Spanning two columns whose inner faces are 470 mm apart, this part guides a travelling head that hangs 86 N at 141 mm in front of the rails; 300 a year. Datum: mid-span, mid-height, on the rails' seat, y back. The columns reach from y −41 to 29 and offer M6 screws at y 5 and 21 and 4 mm dowels at y 13, all at z ±33.5. Two rails, 12 mm wide and 445 mm long, lie at z ±22 with M3 screws every 25 mm. The blocks that run on them are 27 mm wide and reach z ±35.5, from y −3 to −13. Between them runs a belt: its motor plate bolts on at y 29 (M4, x 153 and 225, z ±12), a 22 mm pulley enters at x 189, and an M6 idler pin seats at y 23, x −216. The carriage's arms pass out forward up to z ±35, and a cable chain's foot sits on top, z 40, with M3 screws at x −156 and −168, y −13.

The section is the same from end to end, and 300 pieces make 141 m a year, so I have it extruded in 6063. From solid bar, 80 x 69 x 470 mm, about 4.8 of 7 kg would become chips.

Two thick chords carry the rails. Between them a 33 mm wide channel houses the belt, closed behind by a 6 mm wall for motor plate and idler. Lips 4 mm thick reach forward above and below; their inner faces at z ±36 clear the arms by 1 mm but the rails' blocks by only 0.5 mm, so the extrusion's drawing must keep the lips from leaning in that far. The top one takes the chain's screws.

A hollow in each chord saves metal, and the rails' M3 threads run out into it, so the taps cut through.

After extruding, only the mating places and the pulley's slot are milled. The rail seats are cut 2 mm deep, which leaves a shoulder to align each rail. The ends get M6 threads and dowel holes.

Bending is tiny: 86 N at mid-span on about 1.5 million mm⁴ gives 0.002 mm. The open front makes twist the point to test.

The model, in CadQuery:

```python
"""Beam."""

import cadquery as cq

PITCH = {2: 0.4, 3: 0.5, 4: 0.7, 5: 0.8, 6: 1, 8: 1.25}
RAIL_12 = dict(w=12, pitch=25)
DOWEL_D = 4
PRESSED_DOWEL = DOWEL_D - 0.02
LEAD_IN = 0.4


def both(v, about=0):
    return about - v, about + v


def grid(us, vs):
    return [(u, v) for u in us for v in vs]


def row(pitch, count, about=0):
    return [about + pitch * (k - (count - 1) / 2) for k in range(count)]


def rail_holes(rail, length, about=0):
    return row(rail["pitch"], int((length - 8) // rail["pitch"]) + 1, about)


BASE_W = 520
OUTER = BASE_W / 2
TENSION_SCREWS = grid(both(36), both(12))
FLOOR_T = 6
PULLEY_HOLE = (33, 27)
COLUMN_W = 25
COLUMN_YS = (365, 435)
SPAN = OUTER - COLUMN_W
SEAT_Y = 406
BEAM_H = 80
BEAM_YS, LIP = (COLUMN_YS[0] + 1 - SEAT_Y, COLUMN_YS[1] - SEAT_Y), 4
BEAM_CHANNEL, SHOULDER = 16.5, 2
BEAM_VOID = (10, 25, 19.5, 27)
BEAM_PORTS, BEAM_DOWELS, BEAM_DOWEL_DEEP = grid((5, 21), both(33.5)), grid([13], both(33.5)), 12
X_RAIL_Z = 22
X_RAIL_L = 445
X_RAIL_SCREWS = grid(rail_holes(RAIL_12, X_RAIL_L), both(X_RAIL_Z))
X_MOTOR, X_CENTRES = 189, 405
CHAIN_SCREWS = (10, 22)
CHAIN_START = -146
CHAIN_Y = 393


def end_hole(*profile):
    """A hole of this (diameter, depth) profile, along x into the right end."""
    points = [(SPAN - depth, d / 2) for d, depth in ((0, 0), *profile)]
    return cq.Workplane("XY").polyline(points).close().revolve(360, (0, 0, 0), (1, 0, 0))


def tap(m, depth):
    """A blind thread, drilled two pitches deeper."""
    core, end = m - PITCH[m], depth + 2 * PITCH[m]
    return end_hole((m, 0), (m, depth), (core, depth), (core, end), (0, end + 0.18 * core))


def dowel_hole(depth, d=DOWEL_D):
    """Reamed, blind."""
    core = DOWEL_D - 0.2
    return end_hole((d + 2 * LEAD_IN, 0), (d, LEAD_IN), (d, depth), (core, depth), (core, depth + 0.55), (0, depth + 0.55 + 0.18 * core))


(nose, rear), half = BEAM_YS, BEAM_H / 2
seat = X_RAIL_Z + RAIL_12["w"] / 2
upper = [
    (rear - FLOOR_T, BEAM_CHANNEL),
    (0, BEAM_CHANNEL),  # rail seats
    (0, seat),
    (-SHOULDER, seat),
    (-SHOULDER, half - LIP),
    (nose, half - LIP),
    (nose, half),
    (rear, half),
]
beam = (
    cq.Workplane("YZ")
    .polyline(upper + [(y, -z) for y, z in upper[::-1]])
    .close()
    .extrude(SPAN, both=True)
)
beam = beam.edges("|X").filter(lambda e: abs(e.Center().y - (rear - FLOOR_T)) < 0.01).fillet(1)
beam = beam.edges("|X").filter(lambda e: abs(abs(e.Center().z) - half) < 0.01).fillet(1)
beam = beam.edges("|X").filter(lambda e: abs(abs(e.Center().z) - (half - LIP)) < 0.01).fillet(0.5)

y0, y1, z0, z1 = BEAM_VOID
voids = (
    cq.Workplane("YZ")
    .pushPoints(grid([(y0 + y1) / 2], both((z0 + z1) / 2)))
    .rect(y1 - y0, z1 - z0)
    .extrude(SPAN, both=True)
    .edges("|X")
    .fillet(0.8)
)
beam = beam.cut(voids)

rail_screws = cq.Workplane("XZ").pushPoints(X_RAIL_SCREWS).circle(3 / 2).extrude(-(BEAM_VOID[0] + 1))
beam = beam.cut(rail_screws)

floor_holes = (
    cq.Workplane("XZ", origin=(0, rear, 0))
    .pushPoints([(X_MOTOR, 0)])
    .slot2D(*PULLEY_HOLE)
    .pushPoints([(X_MOTOR + x, z) for x, z in TENSION_SCREWS])
    .circle(4 / 2)
    .pushPoints([(X_MOTOR - X_CENTRES, 0)])
    .circle(6.1 / 2)
    .extrude(FLOOR_T)
)
beam = beam.cut(floor_holes)

chain_screws = (
    cq.Workplane("XY", origin=(0, 0, half))
    .pushPoints([(CHAIN_START - x, CHAIN_Y - SEAT_Y) for x in CHAIN_SCREWS])
    .circle(3 / 2)
    .extrude(-LIP)
)
beam = beam.cut(chain_screws)

for tool, spots in ((tap(6, 14), BEAM_PORTS), (dowel_hole(BEAM_DOWEL_DEEP, PRESSED_DOWEL), BEAM_DOWELS)):
    for y, z in spots:
        hole = tool.translate((0, y, z))
        beam = beam.cut(hole).cut(hole.mirror("YZ"))

result = beam
```
